In a syringe pump, a lead screw motor hangs under a small shelf that stands out from an upright plate. Datum: the motor's axis at its mounting face; x along the plate, y away from it, z up along the screw.
- Plate's face at y = -27. Two M4 screws come through it at x ±7, z 4, and reach 10 mm into the shelf.
- Motor: 42.3 mm square, four M3 threads on a 31 mm square, centring boss 22 mm across and 2 mm high.
- The screw's nut, with its fixing screws, comes down to z = 14.5; the whole pump passes a window that allows x -39 to 29.
- Thrust along the screw: 25 N in use, 130 N if the drive stalls at an end stop.
- Dry, 15 to 30 °C; 400 a year.

The stalled motor sets the load: 130 N at 27 mm from the plate, or 3,510 N mm. A shelf 44 mm wide and 8 mm thick takes it at about 8 MPa where it meets the plate, allowing for the screw holes. The screws lie 4 mm above the lower edge, so they share 3,510 / 4 = 880 N. That is fine for M4 with 10 mm in aluminium.

The 8 mm also leaves 2 mm of metal above and below each M4 hole. The threads are 11 mm deep and end short of the motor's bore.

It is a rectangle of 44 x 49 mm, sawn from aluminium flat bar. The edge that meets the plate is then milled in one setting with the bore and motor holes, so the screw stands true to the plate: left as sawn, an edge 0.05 mm out of square over its 8 mm would lean the screw by 0.6 mm in 100 mm. The plate's threads are tapped in a jig. The bore is 22.2 mm, 0.2 mm over the boss, and runs right through to let the lead screw pass. Four 3.4 mm holes take the motor screws from above.

The part in FreeCAD (millimetres):

```python
"""Motor shelf."""

import FreeCAD as App
import Part
from FreeCAD import Vector

RIGHT = Vector(1, 0, 0)
PITCH = {3: 0.5, 4: 0.7, 5: 0.5, 6.35: 0.907, 10: 0.75, 12: 1, 24: 1.5}  # M5, M10, M12 and M24 are fine; 6.35 is 1/4-28 UNF
CLEAR = {3: 3.4, 4: 4.5}


def at(x, y, z=0):
    return App.Placement(Vector(x, y, z), App.Rotation())


def within(frame, places):
    return [frame * place for place in places]


def raised(places, height):
    return [place * at(0, 0, height) for place in places]


def seen_from(frame, places):
    return within(frame.inverse(), places)


PUMP_T = 6
MOTOR_PITCH = 31
PILOT_D = 22
MOTOR_HOLES = [at(x * MOTOR_PITCH / 2, y * MOTOR_PITCH / 2) for x in (-1, 1) for y in (-1, 1)]
DRIVE, SHELF_T = App.Placement(Vector(5, -144, -27), App.Rotation(RIGHT, -90)), 8
SHELF_SCREWS = [at(DRIVE.Base.x + x, DRIVE.Base.y + SHELF_T / 2, PUMP_T) for x in (-7, 7)]


def drill(shape, places, d, depth):
    for place in places:
        hole = Part.makeCylinder(d / 2, depth, Vector(0, 0, -depth))
        shape = shape.cut(hole.transformed(place.toMatrix()))
    return shape


def tap(shape, places, d, depth):
    """A blind thread, with room for the tap below it."""
    shape = drill(shape, places, d, depth)
    return drill(shape, places, d - PITCH[d], depth + 3 * PITCH[d])


def block(x0, x1, y0, y1, z0, z1):
    return Part.makeBox(x1 - x0, y1 - y0, z1 - z0, Vector(x0, y0, z0))


shelf = block(-22, 22, DRIVE.Base.z, 22, 0, SHELF_T)
shelf = shelf.cut(Part.makeCylinder(PILOT_D / 2 + 0.1, SHELF_T))
shelf = drill(shelf, raised(MOTOR_HOLES, SHELF_T), CLEAR[3], SHELF_T)
shelf = tap(shelf, seen_from(DRIVE, SHELF_SCREWS), 4, PUMP_T + 11)

result = shelf
Part.show(result)
```
